Two electric leads, each 12 mm thick, cross the top of a forklift's inner mast and must roll over it as the mast rises at 50 mm/s. They lie side by side, 13 mm between centres, in a lane centred 142 mm from the midline. A fixed steel shaft of 17.9 mm carries the pulley between a hanger's face at 96.4 mm and a bearing at 197.8 mm from the midline. The leads' centre lines must bend to a radius of at least 60 mm. A plate lies 122 mm above the shaft's axis. The leads pull with about 100 N together. The place is hard to reach for greasing. 150 pulleys a year.

The leads run down on both sides of the wheel, so their pull of 100 N puts about 200 N on it. A slow wheel with that load does not need a ball bearing. Acetal runs dry on the steel shaft, and a plain 18.5 mm bore is enough: over the long hub the pressure is only about 0.11 MPa.

The groove's floor has a radius of 62 mm, so the leads bend at 68 mm. The groove is 28 mm wide for 25 mm of leads. Its 10 mm depth puts their centres 4 mm below the rim, which keeps them from climbing out. The rim is 144 mm across, well clear of the plate above.

The hub is 99.5 mm long and fills the space between hanger and bearing with 2 mm of play. It keeps the groove in its lane without separate spacers. Every surface is round about one axis, so the pulley is turned from rod.

The model, in FreeCAD:

```python
"""Lead pulley."""

import FreeCAD as App
import Part
from FreeCAD import Vector

T6 = 6.35
CHAIN_Y = 212
SHEAVE_WIDTH = 32
SHEAVE_BEARING = (40, 80, 30.2)
PULLEY_HANGER_Y = 90
PULLEY_SHAFT = 18
PULLEY_R = 72
LEAD_PULLEY_Y = -142


def turned(points):
    """A half section (radius, z), revolved about the z axis."""
    corners = [Vector(r, 0, z) for r, z in points]
    face = Part.Face(Part.makePolygon(corners + corners[:1]))
    return face.revolve(Vector(0, 0, 0), Vector(0, 0, 1), 360)


BEARING_Y = CHAIN_Y + SHEAVE_WIDTH / 2 - SHEAVE_BEARING[2]
GROOVE_R = PULLEY_R - 10
y0 = -LEAD_PULLEY_Y - 19
y1 = -LEAD_PULLEY_Y + 19
grooves = [(-LEAD_PULLEY_Y - 14, -LEAD_PULLEY_Y + 14)]

start, end, bore = PULLEY_HANGER_Y + T6 + 1, BEARING_Y - 1, PULLEY_SHAFT / 2 + 0.25
rim = [p for a, b in grooves for p in ((PULLEY_R, a), (GROOVE_R, a), (GROOVE_R, b), (PULLEY_R, b))]
wheel = turned([(bore, start), (24, start), (24, y0), (PULLEY_R - 1, y0), (PULLEY_R, y0 + 1), *rim, (PULLEY_R, y1 - 1), (PULLEY_R - 1, y1), (24, y1), (24, end), (bore, end)])

result = wheel
Part.show(result)
```
